A crank roller pushes a wheel carrier down by running on a small block fixed to the carrier's flat inner face. Design the block; 800 a year.

- Roller: steel, 32 mm in diameter, lightly crowned. Its running width lies between 4.5 and 18.5 mm from the carrier's face.
- Running surface: horizontal, 11 mm above the line of the fixing holes.
- Measured along that line from its middle, the roller moves from -17 to +18 mm and back. It presses down with up to 5 kN from -17 to +10 mm, and with much less beyond.
- The carrier has two 11 mm holes at ±11 mm, and seats for 6 mm dowels at ±24 mm.
- A crank gear turns 19 mm from the carrier's face.
- A guard plate beneath leaves an opening 66 mm long.
- Dry, dusty; up to 300 strokes an hour.

Contact pressure picks the material. The roller bears on 11.5 mm of the block's width, so 5 kN gives 0.418 × √(5,000 × 210,000/(11.5 × 16)) = 1,000 MPa, and more where the roller is crowned. Structural steel would start to yield under a roller at about 640 MPa. Wear steel of 450 HB holds without hardening, and can still be milled and tapped.

The block is 62 mm long, which leaves about 13 mm beyond the roller's contact at both ends of its travel and 2 mm at each end of the guard's opening. It is 22 mm high and 16 mm deep, 3 mm clear of the gear.

Two M10 threads go right through and hold it against the tipping force. The downward force goes into two 6 mm dowels in reamed holes. The one nearer the roller takes at most 5 kN × 41/48 = 4.3 kN, or 151 MPa in shear.

CAD program (OpenSCAD, mm):

```openscad
// Track. x runs along the line of the fixing holes from its middle, y up; z = 0 is the carrier's face, and the block lies below it in z.

$fn = 96;

DOWEL = [6, 20];
LEAD_IN = 0.5;
TRACK = [62, 22, 16];
TRACK_PITCH = 22;
TRACK_DOWEL_PITCH = 48;
eps = 0.01;

module tapped(size, depth) {
    translate([0, 0, -depth - eps])
        cylinder(d = size, h = depth + 2 * eps);
}

// Reamed or bored holes with a lead-in.
module fitted(d, depth) {
    translate([0, 0, -depth - eps])
        cylinder(d = d, h = depth + 2 * eps);
    translate([0, 0, -LEAD_IN])
        cylinder(r1 = d / 2, r2 = d / 2 + LEAD_IN + eps, h = LEAD_IN + eps);
}

difference() {
    translate([-TRACK[0] / 2, -TRACK[1] / 2, -TRACK[2]])
        cube(TRACK);

    for (i = [-1, 1]) {
        translate([i * TRACK_PITCH / 2, 0, 0])
            tapped(10, TRACK[2]);
        translate([i * TRACK_DOWEL_PITCH / 2, 0, 0])
            fitted(DOWEL[0], TRACK[2]);
    }
}
```
